A 0.9 kg touch screen is pressed from behind against a foam seal in a robot's sloping console, and this part holds it there, 200 times a year. From the screen's centre, its case is 232 x 137 mm with a VESA 75 pattern of M4 threads in the back, and four M4 posts of 9 mm diameter stand 125 mm to either side and 42 mm up and down, their ends level with the screen's back. Cables leave the back 80 mm left and right of the centre, and one more 95 mm to the right and 10 mm up; fingers press with up to 20 N, and the seal is squeezed by 1 mm.

Since the posts end level with the screen's back, a flat plate joins them: no folds, only laser-cut 5052 aluminium of 1.9 mm, deburred. It measures 270 x 104 mm, which leaves 10 mm round each post's screw. Eight 4.5 mm holes take the four posts and the VESA pattern, with a little play to centre the screen in its window.

Two openings of 50 x 60 mm, 80 mm from the centre, let the cables straight out. They leave 44 mm of plate height to carry the load. Even if the VESA screws alone took the press, 10 N a side at 70 mm would give 700/26.5 = 26 MPa, well within the alloy.

The plate is stiff enough too. The screen's flat back lies against it out to 116 mm, 9 mm short of the posts' screws, so a 20 N press goes almost straight into the posts. With 87.5 mm from post to VESA screw, the plate gives by 10 x 9² x 87.5/(3 x 70000 x 25) = 0.01 mm, against the seal's 1 mm of squeeze. The posts' bonds and the console's skin give as well, by an amount not worked out here, so the seal should be tested with a finger on the glass.

CAD program (CadQuery, mm):

```python
"""Screen bracket."""

import cadquery as cq

SCREEN_Y = 91
VESA = 75
SCREEN_POSTS = [(x, SCREEN_Y + y) for x in (-125, 125) for y in (-42, 42)]
SKIN_T = 1.9
CLEAR = {3: 3.4, 4: 4.5, 5: 5.5, 6: 6.6, 8: 9, 12: 12.5}


def grid(dx, dy, centre=(0, 0)):
    """The corners of a rectangle; two points if one side is 0."""
    return sorted({(centre[0] + i * dx / 2, centre[1] + j * dy / 2) for i in (-1, 1) for j in (-1, 1)})


windows = (
    cq.Workplane("XY")
    .pushPoints(grid(160, 0))
    .rect(50, 60)
    .extrude(-SKIN_T)
    .edges("|Z")
    .fillet(8)
)

bracket = (
    cq.Workplane("XY")
    .rect(270, 104)
    .extrude(-SKIN_T)
    .edges("|Z")
    .fillet(10)
    .cut(windows)
    .faces(">Z")
    .workplane(origin=(0, 0, 0))
    .pushPoints(grid(VESA, VESA) + [(x, y - SCREEN_Y) for x, y in SCREEN_POSTS])
    .hole(CLEAR[4])
)

result = bracket
```
